- Lifts one corner of a 56 g quadcopter; turns anticlockwise seen from above.
- Datum: front face of the motor, heights upward; mm.
- Motor shaft: 1.0 diameter, ends at 5.5. The pod around the motor ends at 1.0 and must not be touched.
- Thrust: 0.14 N in hover at about 20,000 rpm; 0.21 N at 24,500 rpm, where the motor gives 1.4 mN·m.
- In flight the nearest neighbouring rotor axis is 74.7 away. Folded, it is 12.8 away, and the blades of both lie parallel at 45° to the line between the axes. They then reach over the body's roof, whose ridge is at 2.4 and must not be touched.
- Everything must stay below height 11.
- It is pushed on by hand and replaced without tools; indoor use, with occasional knocks.
- 200,000 a year.

A large slow disc needs the least power, so the propeller is 55 mm across. That leaves 19.7 mm between neighbouring discs. The pitch is 26 mm, with the blade angle held to 30° near the hub. The chord peaks at 7.8 mm, which clears the neighbour when folded.

PP bends in a knock, and injection moulding repeats the blade shape. The blades are 0.85 to 1.2 mm thick with 0.55 mm edges, as thick as the mould needs to fill.

At 24,500 rpm each blade pulls on the hub with 0.115 g × 14.5 mm × (2,566 rad/s)² = 11 N. On about 2.5 mm² at the root that is 4.4 MPa.

The 4 mm hub has a 0.95 mm bore, 4.1 mm deep, which presses on the 1.0 mm shaft. With the shaft fully home, the hub clears the pod by 0.4 mm. Its domed tip ends at 8.1 mm. The grip on the shaft needs a test after repeated changes.

The model, in build123d:

```python
"""Propeller A. z = 0 is the ground on which the aircraft stands; the brief's datum, the motor's front face, is at z = 24.3 (MOTOR_Z)."""

import math
from build123d import *

WALL = 1.0
POD_TOP = 25.3
SHAFT_D = 1
SHAFT_OUT = 5.5
MOTOR_Z = POD_TOP - WALL  # its front face
PROP_D, PROP_PITCH, BLADE_Z, BLADE_EDGE = 55, 26, 28.8, 0.55  # blades as thick as the mould needs
BLADE = [(1, 2.6, 1.2), (4, 4.0, 1.1), (8, 6.6, 1.0), (12, 7.8, 0.95), (16, 7.8, 0.9), (20, 7.0, 0.9), (24, 5.6, 0.85), (PROP_D / 2, 2.6, 0.85)]
BLADE_STEEPEST = 30
HUB_D, HUB_Z0, HUB_Z1, HUB_BORE = 4, 25.7, 32.4, SHAFT_D - 0.05


def polar(r, angle):
    return r * math.cos(math.radians(angle)), r * math.sin(math.radians(angle))


def blade_chord(r, chord):
    """Half the chord, across and up, at the blade angle that the pitch gives."""
    return polar(chord / 2, min(BLADE_STEEPEST, math.degrees(math.atan2(PROP_PITCH, 2 * math.pi * r))))


hand = 1

with BuildPart() as blade:
    for r, chord, thickness in BLADE:
        y, z = blade_chord(r, chord)
        y, edge = hand * y, BLADE_EDGE / 2
        with BuildSketch(Plane.YZ.offset(r)):
            with BuildLine():
                ThreePointArc((-y, BLADE_Z - z + edge), (0, BLADE_Z + thickness - edge + 0.1), (y, BLADE_Z + z + edge))
                Line((y, BLADE_Z + z + edge), (y, BLADE_Z + z - edge))
                ThreePointArc((y, BLADE_Z + z - edge), (0, BLADE_Z - edge + 0.1), (-y, BLADE_Z - z - edge))
                Line((-y, BLADE_Z - z - edge), (-y, BLADE_Z - z + edge))
            make_face()
    loft()
r, bore, shaft_end = HUB_D / 2, HUB_BORE / 2, MOTOR_Z + SHAFT_OUT
with BuildSketch() as half:
    with BuildLine():
        Polyline((0, HUB_Z1), (0, shaft_end), (bore, shaft_end), (bore, HUB_Z0 + 0.3), (bore + 0.3, HUB_Z0), (r - 0.15, HUB_Z0), (r, BLADE_Z - 1.4), (r, HUB_Z1 - r))
        RadiusArc((r, HUB_Z1 - r), (0, HUB_Z1), -r)
    make_face()
with BuildPart() as part:
    revolve((Plane.XZ * half.sketch).rotate(Axis.Z, 90), Axis.Z)
    with PolarLocations(0, 2):
        add(blade.part)

result = part.part
```
